Please design the underside of a delivery robot's hull. It keeps stones and spray off battery and electronics, and carries none of their weight. Datum: the robot's middle and the ground.

- Upper hull: the joint is at height 192, with a seal that needs a 1 mm gap. Its outline is 1,456 x 760; from x = ±323 the sides run inward at 26 degrees.
- Equipment tray: underside at 98, 604 x 558, with M5 nuts at x = 0 and ±250, y = ±256.
- Bumper supports at the same height: M5 nuts at (612, -30), (656, -30), (-612, 30) and (-656, 30).
- Wheels: they steer about (±595, ±262), and the tyres sweep a radius of 143.
- A drain hose of 11 mm ends above (-407, -52).

Nothing may hang lower than 90. Some spray will get in and must run out. Expect sun, salt and knocks; 100 a year.

At 100 a year a shell nearly 1.5 m long suits vacuum forming: one tool, no press. I choose ASA, which stands sun and salt, with a 3.2 mm wall.

The floor's underside is at 95 mm, so its inside rests on the tray, and button heads under it still stay above 90. The sides slope in from 760 mm at the joint to 618 at the floor. The tapering walls have 4 degrees of draft and the wheel wells 3. Edges are rounded to 12 mm, so that the sheet doesn't thin out there.

The wells have a radius of 160 mm at the joint, 17 outside the sweep of the tyres, and widen toward the floor so that the shell leaves its tool. The rim is trimmed 0.5 mm below the joint's middle, half of the seal's gap.

Six holes of 6.6 mm take the tray's M5 screws with 0.8 mm of play each way. That is enough at the tray, but not at the bumper supports: 656 mm from the middle, and 30 degrees warmer or colder than at assembly, ASA has moved 656 x 30 x 0.000072 = 1.4 mm against the aluminium frame. Round holes would be 0.6 mm short there, and the floor could buckle or crack at their screws. So these four are slots of 6.6 x 10 mm along the robot's length, which give 2.5 mm of play each way. They need a washer of 15 x 1.2 mm under each head, which then reaches down to 91. All ten screws are driven only until they touch, so that the floor can still slide under them; a locking patch on the thread keeps them there. Four 8 mm holes let spray out, and a 16 mm one lies under the hose.

The part in CadQuery (millimetres):

```python
"""Tub."""

import math
import cadquery as cq

WHEELBASE, TRACK = 1190, 524
KING_X, KING_Y = WHEELBASE / 2, TRACK / 2
BELLY_Z, CREASE_Z, TUB_WALL, TUB_EDGE = 95, 192, 3.2, 12  # the hull parts at its crease
HULL_GAP = 1
WELL_R, WELL_DRAFT = 160, 3
SILL = [(309, BELLY_Z), (380, CREASE_Z)]  # (y, z) up the side
BUMPER = [(680, BELLY_Z), (728, CREASE_Z)]  # (x, z) up the end
SILL_X, SILL_TAPER, TUB_DRAFT, TUB_RUN_ON = 323, 26, 4, 8
SKIN = 3.5
SHEET = 3
NECK_PIVOT = (-426, 809)
RECESS_SLOPE = 27
BLOCK_FOOT = -24
STAY_NUTS = (612, 656)
STAY_FOOT_Y = -30
TRAY_Z = BELLY_Z + TUB_WALL
TUB_SCREWS, DRAIN_AT, DRAIN_D = [(x, y) for x in (-250, 0, 250) for y in (-256, 256)], (330, 150), 8
CUP_DEPTH = 50
CUP_DRAIN = (-32, -52)


def sin(degrees):
    return math.sin(math.radians(degrees))


def cos(degrees):
    return math.cos(math.radians(degrees))


def tan(degrees):
    return math.tan(math.radians(degrees))


def four(x, y):
    """A point and its mirror images in both axes."""
    return [(x, y), (-x, y), (-x, -y), (x, -y)]


def inset(corners, by):
    """Anticlockwise corners with each side moved inward, by one distance or by one for each side."""
    by = by if isinstance(by, list) else [by] * len(corners)
    points, moved = [cq.Vector(x, y) for x, y in corners], []
    for k, point in enumerate(points):
        a, b = (point - points[k - 1]).normalized(), (points[(k + 1) % len(points)] - point).normalized()
        point = point + (b * by[k - 1] - a * by[k]) * (1 / a.cross(b).z)
        moved.append((point.x, point.y))
    return moved


CLEARANCE = {3: 3.4, 4: 4.5, 5: 5.5, 6: 6.6, 8: 9}
BLOCK_PLANE = cq.Plane(
    origin=(NECK_PIVOT[0], 0, NECK_PIVOT[1]),
    xDir=(cos(RECESS_SLOPE), 0, sin(RECESS_SLOPE)),
    normal=(-sin(RECESS_SLOPE), 0, cos(RECESS_SLOPE)),
)


def tub_form(wall):
    """The platform's hull below its crease, with the four wheel wells; it runs on past the crease, where it is trimmed."""
    mouth = CREASE_Z + TUB_RUN_ON
    depths = [(z, CREASE_Z - z) for z in (mouth, BELLY_Z)]

    def section(points):
        (b, z1), (a, z0) = points
        rim = a + (b - a) * (mouth - z0) / (z1 - z0)
        return inset([(b, z1), (rim, mouth), (-rim, mouth), (-b, z1)], [wall, 0, wall, wall])

    end_x = BUMPER[1][0] + 10
    end_y = SILL[1][0] - (end_x - SILL_X) * tan(SILL_TAPER)
    tip_y = SILL[1][0] + SILL_X * tan(SILL_TAPER)
    plan = [(end_x, -end_y), (end_x, end_y), (0, tip_y), (-end_x, end_y), (-end_x, -end_y), (0, -tip_y)]
    top, bottom = [inset(plan, wall + depth * tan(TUB_DRAFT)) for _, depth in depths]

    sides = cq.Workplane("YZ").workplane(offset=-800).polyline(section(SILL)).close().extrude(1600)
    ends = cq.Workplane("XZ").workplane(offset=-500).polyline(section(BUMPER)).close().extrude(1000)
    tapered = (
        cq.Workplane("XY", origin=(0, 0, mouth))
        .polyline(top)
        .close()
        .workplane(offset=BELLY_Z - mouth)
        .polyline(bottom)
        .close()
        .loft(ruled=True)
    )
    form = sides.intersect(ends).intersect(tapered)

    for x, y in four(KING_X, KING_Y):
        flank = [(math.copysign(WELL_R + wall + depth * tan(WELL_DRAFT), y), z) for z, depth in depths]
        well = (
            cq.Workplane("YZ", origin=(x, y, 0))
            .polyline([(0, mouth), *flank, (0, BELLY_Z)])
            .close()
            .revolve(360, (0, 0, 0), (0, 1, 0))
        )
        form = form.cut(well)
    return form.edges("not >Z").fillet(TUB_EDGE - wall)


CUP_PLANE = cq.Plane(
    origin=BLOCK_PLANE.toWorldCoords((0, 0, BLOCK_FOOT - SKIN - SHEET)),
    xDir=BLOCK_PLANE.xDir,
    normal=BLOCK_PLANE.zDir * -1,
)
HOSE_KNEE = CUP_PLANE.toWorldCoords((CUP_DRAIN[0], -CUP_DRAIN[1], CUP_DEPTH + 24))
HOSE_AT = (HOSE_KNEE.x, HOSE_KNEE.y)
STAY_SCREWS = [(way * x, way * STAY_FOOT_Y) for way in (1, -1) for x in STAY_NUTS]
STAY_SLOT = (10, CLEARANCE[6])  # along x, in which the shell slides as it grows; a washer of 15 x 1.2 covers each


def make_tub():
    above = cq.Workplane("XY", origin=(0, 0, CREASE_Z - HULL_GAP / 2)).rect(1800, 1200).extrude(50)
    openings = (
        cq.Workplane("XY", origin=(0, 0, TRAY_Z))
        .pushPoints(TUB_SCREWS)
        .circle(CLEARANCE[6] / 2)
        .pushPoints(STAY_SCREWS)
        .slot2D(*STAY_SLOT)
        .pushPoints(four(*DRAIN_AT))  # spray runs out here
        .circle(DRAIN_D / 2)
        .pushPoints([HOSE_AT])  # and the hose's water here
        .circle(DRAIN_D)
        .extrude(-TUB_WALL)
    )
    return tub_form(0).cut(tub_form(TUB_WALL)).cut(above).cut(openings)


result = make_tub()
```
